This part holds the foot of the cylinder that raises a work platform. The cylinder's eye is 170 mm wide with a 30 mm bore, and sits midway between two 8 mm steel plates whose outer faces are 192 mm apart; both plates have 30 mm holes in line. The gap of 3 mm on each side of the eye takes shim rings, and a further 2.5 mm pack lies outside one plate. At 200 bar the 63 mm cylinder pushes with 62 kN across the axis, and it swings as the platform rises. The part must go in from one side and come out again for service, with nothing loose to work its way out. It lives outdoors; yearly need 40.

Each plate takes half of 62 kN. In shear that is 31 kN / 707 mm² = 44 MPa. Bending depends on where the wide eye bears. At its very edges, about 7 mm from each plate's middle, the load adds only some 82 MPa; spread evenly over the 170 mm, it has a lever of 49.5 mm and gives 31 kN × 49.5 mm / 2651 mm³ = 579 MPa. The pin sags away from the middle of the eye, so the truth lies between, but the pin is judged by the higher figure. The plates see 31 kN / (30 × 7.9) = 131 MPa of bearing pressure. A 30 mm pin is enough in 42CrMo4, quenched and tempered, which yields at about 750 MPa in this size; plain steel would not do. It also has a harder surface where the eye swings.

The shank is turned to 29.94 mm, a sliding fit by hand. A 37 mm head, 4.5 mm thick, stops it on one side. At the other end a groove of 28.6 mm takes a standard DIN 471 circlip. It is placed for both plates, the outer shim pack and 0.3 mm of play, so the shims can be chosen at assembly.

About 3 mm of shank remains beyond the groove to back the circlip. Both ends have 0.8 mm chamfers.

CAD program (build123d, mm):

```python
"""Upper foot pin."""

from build123d import *

T8 = 7.94
T13 = 12.7
T16 = 15.88
RUN = 0.06  # a journal is this much under its bore
END_PLAY = 0.3
LEAD = 0.8  # lead-in chamfer
CIRCLIP = {20: (19, 1.2, 2.1), 25: (23.9, 1.2, 2.4), 30: (28.6, 1.5, 2.8), 70: (67, 2.5, 5.3)}  # DIN 471: groove, thickness, mean width
RAIL = (80, 40, 7)
PITCH_BUSH = (25, 28, 19)
ARM = (70, 50, 4)
ARM_CLEAR, ARM_GAP = 8, 6.5
STACK_GAP = 3
SHIM = 2.5
PIN_D = 30
PIN_HEAD = (37, 4.5)
SLEEVE_L = 53.5
LIFT_FOOT_W = 57
LIFT_EYE_W = 28
ROLL_BOX = 38
ROLL_BOSS, ROLL_SHIM, ROLL_PLAY, ROLL_BUSH = (50, ROLL_BOX + 4), 4, 0.5, (20, 23, 15)  # the shims are chosen for the two weldments, 2 to 6 thick
TRACK, TRACK_X = (64, 40, 8), 215  # upper scissor
KEEL = (40, 60, 5)
KEEL_X = 48
KEEL_SIDE = KEEL_X + KEEL[0]
KEEL_OUT = KEEL_SIDE + T8
UPPER_EYE_W = 30
FORK_W = 45
OUTER_LANE = -ARM_CLEAR - ARM[1] / 2  # middle of an arm, from the open side of its channel
INNER_LANE = OUTER_LANE - ARM[1] - ARM_GAP
LONG_SLEEVE_L = SLEEVE_L + OUTER_LANE - INNER_LANE
BOSS_L = RAIL[1] - OUTER_LANE - SLEEVE_L / 2 - STACK_GAP


def half_section(start, outside, inside=()):
    """Half section of a turned piece along z from start. Steps are (diameter, z where it ends); diameter 0 inside is solid."""
    def stairs(steps):
        lows = [start, *(z for _, z in steps)]
        return [(d / 2, z) for (d, high), low in zip(steps, lows) for z in (low, high)]
    with BuildSketch(Plane.XZ) as section:
        Polygon(*stairs(outside), *stairs(inside or [(0, outside[-1][1])])[::-1], align=None)
    return section.sketch


def lead_in(part, *rims, size=LEAD):
    """Chamfers the round edges (diameter, z) of a turned piece; without any, those of both end faces."""
    circles = part.edges().filter_by(GeomType.CIRCLE)
    if rims:
        chamfer([e for e in circles for d, z in rims if abs(e.radius - d / 2) < 0.01 and abs(e.arc_center.Z - z) < 0.01], size)
    else:
        levels = circles.group_by(Axis.Z)
        chamfer(levels[0] + levels[-1], size)


def pin(d, grip, head=PIN_HEAD[1]):
    """Headed pin with a DIN 471 groove; the head bears on z = 0 and the shank points to -z."""
    groove, thick, _ = CIRCLIP[d]
    clip = -grip - END_PLAY
    with BuildPart() as shank:
        revolve(half_section(clip - thick - 3.1, [(d - RUN, clip - thick - 0.1), (groove, clip), (d - RUN, 0), (d + PIN_HEAD[0] - PIN_D, head)]), Axis.Z)
        lead_in(shank)
    return shank.part


PINS = {  # diameter and grip
    "Short pivot pin": (PIN_D, BOSS_L - PIN_HEAD[1] - 0.5 + STACK_GAP + SLEEVE_L + SHIM),
    "Long pivot pin": (PIN_D, BOSS_L - PIN_HEAD[1] - 0.5 + STACK_GAP + LONG_SLEEVE_L + SHIM),
    "Middle pin": (PIN_D, LONG_SLEEVE_L + SHIM),
    "Keel pivot pin": (PIN_D, TRACK_X + TRACK[1] - PIN_HEAD[1] - 0.5 - KEEL_SIDE + SHIM),
    "Roll pin": (PIN_D, ROLL_BOSS[1] + ROLL_SHIM + 2 + ROLL_PLAY + 2 + T16),  # long enough for the thickest shims
    "Upper foot pin": (PIN_D, 2 * KEEL_OUT + SHIM),
    "Upper eye pin": (PIN_D, UPPER_EYE_W + 1 + 2 * T13),
    "Lift foot pin": (25, LIFT_FOOT_W + 1 + 2 * T13),
    "Lift eye pin": (25, LIFT_EYE_W + 1 + 2 * T8),
    "Pitch pin": (PITCH_BUSH[0], FORK_W),
    "Cylinder pin": (ROLL_BUSH[0], FORK_W),
}

result = pin(*PINS['Upper foot pin'])
```
